- One of the long bearers under the deck of a stone saw's tilting table.
- Datum: the table's middle, at the underside of the deck.
- It fits between two end members, whose inner faces are 1639.2 mm to each side and which are 101.6 mm high.
- Two carriers cross below it, 400 mm to each side. Their tops are 101.6 mm under the datum.
- The deck is 25 mm plywood, with bearers every 460 mm.
- Deck load: 1.26 kN spread over its length.
- The rearmost one also stands on two rests, 600 mm to each side, that push up with 6.2 kN each while the table is locked down.
- It is soaked daily. Quantity: 160 a year.

Deck and carriers fix the height at 101.6 mm, so width and wall are what I can choose. I take S235 box, 50.8 mm wide with 4.76 mm walls, sawn square to 3278.4 mm.

The rests govern. Each pushes up 200 mm outside a carrier, so the bending moment is 6,200 x 200 = 1.24 kN m. With a section modulus of 31,700 mm³ that gives 39 MPa.

While the table is lifted, each end overhangs its carrier. Even with no help from the end members, the stone would bend it by only about 0.7 mm. All four are made alike, so the welder cannot mix them up.

The ends are closed by welding. For galvanising, 20 mm holes go through both top and underside, 25 mm from each end, so that air leaves at the upper end and liquid at the lower one when the frame is dipped aslant. With single 12 mm vents in the underside, 120 mm from each end, air would stay in the upper end and leave bare steel, while pickling liquid and then zinc would stay in the last 120 mm of the lower end. Liquid trapped there can burst out as steam in the zinc bath.

The part in OpenSCAD (millimetres):

```openscad
// Table stringer, lying along x with z up. The origin is the middle of its length and section, 50.8 mm below the underside of the deck.

$fn = 96;
eps = 0.1;

IN = 25.4;
T5 = 4.76;
BOX_CORNER = 2;  // outside corner radius of a box section, in walls
// galvanising vents in closed sections, close to the welded ends
VENT = 20;
VENT_END = 25;
SIDES = [-1, 1];
TABLE_L = 3400;
FRAME_W = 2 * IN;
FRAME_H = 4 * IN;
FRAME_INSET = 10;
FRAME_L = TABLE_L - 2 * FRAME_INSET;


module rounded_rectangle(w, h, r) {
    offset(r = r)
        square([w - 2 * r, h - 2 * r], center = true);
}

// A length of box section along x, about the origin.
module box_section(w, h, wall, length) {
    rotate([90, 0, 90])
        linear_extrude(height = length, center = true)
            difference() {
                rounded_rectangle(w, h, BOX_CORNER * wall);
                rounded_rectangle(w - 2 * wall, h - 2 * wall, (BOX_CORNER - 1) * wall);
            }
}

// Through the top and underside of a section that lies along x.
module vents(length, h) {
    for (s = SIDES)
        translate([s * (length / 2 - VENT_END), 0, 0])
            cylinder(d = VENT, h = h + 2 * eps, center = true);
}


difference() {
    box_section(FRAME_W, FRAME_H, T5, FRAME_L - 2 * FRAME_W);
    vents(FRAME_L - 2 * FRAME_W, FRAME_H);
}
```
